Three identical wheels sit in each gearbox of a small actuator, so we need 15,000 a year. Each is driven by a small pinion and is fixed to the next pinion, to make a compound gear.

The driving pinion has 10 teeth, module 0.3, 20° pressure angle and a profile shift of +0.35, at 4.65 mm centres. The next pinion has a knurled shank, 2.425 mm over the knurl and 1.3 mm long, which enters from the wheel's rear face. Wheels on neighbouring pins follow each other every 1.5 mm along the axis, and they overlap, so nothing may stand out beyond the shank's length.

The worst-loaded of the three passes 24 mNm when the actuator is blocked. The fastest turns at 5,100 rpm. All run in grease.

With 4.65 mm centres and a 10-tooth pinion, module 0.3 gives 21 teeth. A shift of −0.35 answers the pinion's +0.35.

The worst tooth load is 24/3.15 = 7.6 N. On a tooth 1.3 mm wide that is about 7.6/(1.3 × 0.3 × 0.28) = 70 MPa of bending, above what acetal bears. The wheel is therefore 42CrMo4, quenched and tempered as bar, which can still be hobbed and needs no hardening that would distort the bore. All three positions take the same wheel.

It is a flat disc, 1.3 mm thick like the shank, so it fits the 1.5 mm spacing. The blank is turned and reamed, then hobbed on its bore, to keep the teeth concentric.

The bore is 2.4 mm, a press of 0.025 mm on the knurl. A 0.15 mm chamfer on the rear side leads the shank in.

CAD program (CadQuery, mm):

```python
"""Stage wheel."""

import math
import cadquery as cq

SIDES = (-1, 1)
MODULE = 0.3
PINION_TEETH = 10
WHEEL_TEETH = 21
PRESSURE_ANGLE, SHIFT, BACKLASH = 20, 0.35, 0.02
TOPPING = 0.03                                  # off the pinions' tips, which leaves them 0.13 wide
WHEEL_W = 1.3
WHEEL_BORE = 2.4
WHEEL_CHAMFER = 0.15


def tip_radius(count):
    """Pinions are shifted out and topped, wheels shifted in."""
    return MODULE * (count / 2 + 1) + (MODULE * SHIFT - TOPPING if count == PINION_TEETH else -MODULE * SHIFT)


def teeth(count, shift):
    """Involute spur gear outline with a tooth on +X."""
    alpha, pitch_r = math.radians(PRESSURE_ANGLE), MODULE * count / 2
    base_r, tip_r, root_r = pitch_r * math.cos(alpha), tip_radius(count), pitch_r - MODULE * (1.25 - shift)
    involute = lambda r: math.tan(a := math.acos(min(1, base_r / r))) - a
    half = (MODULE * (math.pi / 2 + 2 * shift * math.tan(alpha)) - BACKLASH) / (2 * pitch_r) + involute(pitch_r)
    foot_r = max(base_r, root_r)
    radii = [foot_r + (tip_r - foot_r) * (k / 4) ** 1.5 for k in range(5)]
    polar = lambda r, a: (r * math.cos(a), r * math.sin(a))
    root = half - involute(foot_r)
    gear = cq.Workplane("XY").moveTo(*polar(root_r, -root))
    for k in range(count):
        mid, step = 2 * math.pi * k / count, 2 * math.pi / count
        up, down = [[polar(r, mid + s * (half - involute(r))) for r in radii] for s in SIDES]
        if root_r < base_r:
            gear = gear.lineTo(*up[0])
        gear = gear.spline(up[1:], includeCurrent=True)
        gear = gear.threePointArc(polar(tip_r, mid), down[-1])
        gear = gear.spline(down[-2::-1], includeCurrent=True)
        if root_r < base_r:
            gear = gear.lineTo(*polar(root_r, mid + root))
        gear = gear.threePointArc(polar(root_r, mid + step / 2), polar(root_r, mid + step - root))
    return gear.close()


result = (
    teeth(WHEEL_TEETH, -SHIFT)
    .extrude(WHEEL_W)
    .faces(">Z").workplane(origin=(0, 0, WHEEL_W))
    .hole(WHEEL_BORE)
    .faces("<Z").edges(cq.selectors.RadiusNthSelector(0))
    .chamfer(WHEEL_CHAMFER)
)
```
